The free-running front wheel of a robotic mower needs a hub. Lengths z run along the axle, away from the arm that holds it.

- Two sealed ball bearings, 8 x 22 x 7 mm, lie at z -7 to 0 and 8 to 15. A spacer keeps their inner rings 8 mm apart.
- The arm's axle boss, 12 mm across, ends at z = -7; its leg stands at z = -18.
- A rubber tyre is moulded and bonded round the hub from z = -14 to 23. Its tread radius is 38.5 mm, with at least 4 mm of rubber.
- A wheel cap's four tabs enter from outside and hook outward at z = 15, to 30.9 mm radius.
- A kerb strikes the wheel with 150 N.
- Wet grass, grit and frost; 24,000 a year.

The bearings come first. Each seat is 21.88 mm, a press of 0.12 on the outer ring, or 0.55% strain in the boss. An 8 mm shoulder lies between the two rings, so the hub cannot move along the axle. Moulded bores would be drafted, so both seats are bored afterwards.

A 3 mm web stands at z = 4, exactly midway between the bearings, and a knock in the web's plane loads each with 75 N. The rim drafts both ways from the web, where the mould parts. Six ribs, 1.8 mm thick, stiffen the web on the arm's side.

The rim's 34 mm radius leaves 4.5 mm for rubber, and its inner end clears the arm's leg by 4 mm. A 0.8 mm bead in the outer mouth holds the cap.

The hub is moulded in a tough, impact-modified grade of PBT, for the sake of the seats. PA6 is tough enough for kerbs and stands the heat of the tyre's mould. But it swells: with the 3% of water that it draws from ordinary air it grows by about 0.7%, which would open each seat by 0.15 mm, and wet grass adds to that. The press of 0.12 would then be gone by 0.03 mm or more, and the outer rings could creep and wear their seats, though the shoulder would still hold the hub along the axle. PBT melts no lower than PA6 and grows by only some 0.1% in water, or 0.02 mm at the seats, so about 0.10 mm of press stays. The primer that bonds the tyre is chosen for PBT.

The part in CadQuery (millimetres):

```python
"""Front hub, of tough PBT: PA6 would swell in the wet and let go of the bearings."""

import math
import cadquery as cq

DRAFT = math.tan(math.radians(1))
RIB_DRAFT = math.tan(math.radians(0.6))

SNAP_AT = 8
SNAP_BEAD = 0.8
CASTER_RIM_R = 34
BEARING_IN, BEARING_OUT, BEARING_W, BEARING_SEAT = -7, 15, 7, 21.88  # the hub's shoulder lies trapped between the two bearings


def rib(x0, x1, y0, y1, root, tip):
    """A drafted rib, of these sizes at its tip."""
    grow = 2 * abs(tip - root) * RIB_DRAFT
    return (
        cq.Workplane("XY", origin=((x0 + x1) / 2, (y0 + y1) / 2, tip))
        .rect(x1 - x0, y1 - y0)
        .workplane(offset=root - tip)
        .rect(x1 - x0 + grow, y1 - y0 + grow)
        .loft(ruled=True)
    )


def rim_face(r, z0, web, z1):
    """The rim's outer face, drafted both ways from the web."""
    return [(r - (web - z0) * DRAFT, z0), (r, web), (r - (z1 - web) * DRAFT, z1)]


def rim_bore(r, web, z1):
    """The rim's outer mouth, with the bead that the cap snaps behind."""
    hook = z1 - SNAP_AT
    return [(r - 0.1, z1), (r - SNAP_BEAD + 0.1, z1 - 0.8), (r - SNAP_BEAD, hook + SNAP_BEAD), (r, hook), (r - (hook - web) * DRAFT, web)]


def spokes(r0, r1, root, tip, count):
    spoke = rib(r0, r1, -0.9, 0.9, root, tip)
    return [spoke.rotate((0, 0, 0), (0, 0, 1), 360 * k / count) for k in range(count)]


FRONT_RIM = (-14, 4, 23)

z0, web, z1 = FRONT_RIM
seat_in, seat_out = BEARING_IN + BEARING_W, BEARING_OUT - BEARING_W  # two 608 bearings
r = BEARING_SEAT / 2
hub = (
    cq.Workplane("XZ")
    .polyline([
        (r, BEARING_OUT - 0.4), (r, seat_out), (9.8, seat_out), (9.6, web), (9.8, seat_in), (r, seat_in), (r, BEARING_IN + 0.4), (r + 0.4, BEARING_IN),
        (13.6, BEARING_IN), (13.8, web - 1.5), (CASTER_RIM_R - 3.2, web - 1.5), (CASTER_RIM_R - 2.9, z0), *rim_face(CASTER_RIM_R, *FRONT_RIM),
        *rim_bore(CASTER_RIM_R - 3, web + 1.5, z1), (13.8, web + 1.5), (13.6, BEARING_OUT), (r + 0.4, BEARING_OUT),
    ])
    .close()
    .revolve(360, (0, 0, 0), (0, 1, 0))
)
for spoke in spokes(13, CASTER_RIM_R - 2, web, BEARING_IN + 1, 6):
    hub = hub.union(spoke)

result = hub
```
